Design the left wall of an indoor switchgear cabinet, 745 high and 290 deep, including its upright of the door frame. We need 1,200 a year.

Measure x inward from the outer face, y back from the front, z up from the base.
- The inset door's edge is at x = 26, with a 2 mm gap. Its 8 mm foam gasket is centred on x = 47.25, with its free face at y = 9.5; squeeze it 25 to 40%.
- Four hinge lugs are welded into the corner of faces at y = 22 and x = 46.8, at z = 69, 90.5, 654 and 675.5.
- Roof and floor bring frame rails 22 high, each with a 24 mm gutter behind it at y = 22 and a lip forward to y = 7, and 14 mm flanges; the back brings an 18 mm flange. All flanges lie against the wall's inside.
- Keep flat: y 94 to 119 at z 205 to 235, and round studs at (y, z) = (70, 595), (200, 237) and (130, 276).

About 45 W must escape by natural draught. A 2.5 mm probe must not enter.

The wall, the frame's upright and the sealing edge can be one sheet, so no separate frame has to be welded on. I use 1.2 mm steel with four bends: a 24 mm front face, a return 22 mm deep, a gutter floor, and a lip that comes forward again to y = 7. The lip presses the gasket by 2.5 of 8 mm, or 31%. The gutter's corner gives the hinge lugs two faces to weld to. At top and bottom the frame is mitred to meet the rails of roof and floor.

Air enters and leaves through sixteen louvres, each 80 × 12, in a low and a high group that miss the bracket and the studs. They are pressed inward and open upward, so drips run off outside. Their gap is 2 mm, which stops the probe.

A turret press cuts the blank and forms the louvres with a standard tool in one clamping. The brake then folds it, and it is powder-coated with the welded body.

The part in CadQuery (millimetres):

```python
"""Left side."""

import cadquery as cq

SKIN = 1.5  # roof, floor and door
WALL_T = 1.2  # sides and back
BEND = 2 * SKIN  # the room that a bend of door or body takes
WIDTH, HEIGHT = 400, 745
DEPTH = 290
STILE, HEAD = 24, 22  # front frame beside the door, and above and below it
REBATE, GUTTER, LIP_Y = 22, 24, 7  # gutter behind the door: its floor, width and the edge of its lip
LOUVRE_L, LOUVRE_W, LOUVRE_H, LOUVRE_PITCH = 80, 12, 3.2, 20  # their gap of 2 stops the 2.5 probe of IP30
LOUVRE_Y = (100, 200)
LOUVRE_Z = [z + k * LOUVRE_PITCH for z in (82, 620) for k in range(4)]
WALL_X = WIDTH / 2 - WALL_T
OPENING_X = WIDTH / 2 - STILE
LIP_X, LIP_Z = OPENING_X - GUTTER, HEAD + GUTTER

MITRE = [(WIDTH / 2 - BEND, 0), (WIDTH / 2 - BEND, BEND), (OPENING_X + BEND, HEAD - BEND), (OPENING_X - SKIN, HEAD - BEND),
         (OPENING_X - SKIN, HEAD + SKIN), (LIP_X + BEND, LIP_Z - BEND), (LIP_X, LIP_Z - BEND), (LIP_X, LIP_Z)]


def louvre_hood():
    """The form of one louvre, pressed inward, toward +x, and open upward, so that drips run off outside."""
    plan = (
        cq.Workplane("XY")
        .polyline([(0, -LOUVRE_L / 2), (LOUVRE_L / 2, 0), (0, LOUVRE_L / 2)])
        .close()
        .extrude(LOUVRE_W, both=True)
    )
    return (
        cq.Workplane("XZ")
        .polyline([(0, -LOUVRE_W / 2), (LOUVRE_H, LOUVRE_W / 2), (0, LOUVRE_W / 2)])
        .close()
        .extrude(LOUVRE_L / 2, both=True)
        .intersect(plan)
    )


def make_left_side():
    """A side wall with its stile of the frame. Here x = 0 is the cabinet's middle, and the wall's outer face lies at x = -200."""
    # corners of the bends, from the lip to the wall
    outside = [(-LIP_X, REBATE + WALL_T), (-OPENING_X - WALL_T, REBATE + WALL_T), (-OPENING_X, 0), (-WIDTH / 2, 0)]
    inside = [(-LIP_X - WALL_T, REBATE), (-OPENING_X, REBATE), (-OPENING_X - WALL_T, WALL_T), (-WALL_X, WALL_T)]
    profile = [
        (-LIP_X, LIP_Y), outside[0], outside[1], inside[2], inside[3], (-WALL_X, DEPTH),
        (-WIDTH / 2, DEPTH), outside[3], outside[2], inside[1], inside[0], (-LIP_X - WALL_T, LIP_Y),
    ]
    side = cq.Workplane("XY").polyline(profile).close().extrude(HEIGHT)
    for corners, radius in ((inside, WALL_T), (outside, 2 * WALL_T)):
        for x, y in corners:
            side = side.edges(cq.selectors.NearestToPointSelector((x, y, HEIGHT / 2))).fillet(radius)

    mitre = [(-x, z) for x, z in MITRE] + [(0, LIP_Z), (0, 0)]
    for outline in (mitre, [(x, HEIGHT - z) for x, z in mitre]):
        side = side.cut(cq.Workplane("XZ").polyline(outline).close().extrude(-(REBATE + BEND)))

    hood = louvre_hood()
    for y in LOUVRE_Y:  # louvres
        for z in LOUVRE_Z:
            side = side.union(hood.translate((-WALL_X, y, z))).cut(hood.translate((-WIDTH / 2, y, z)))
    return side


result = make_left_side()
```
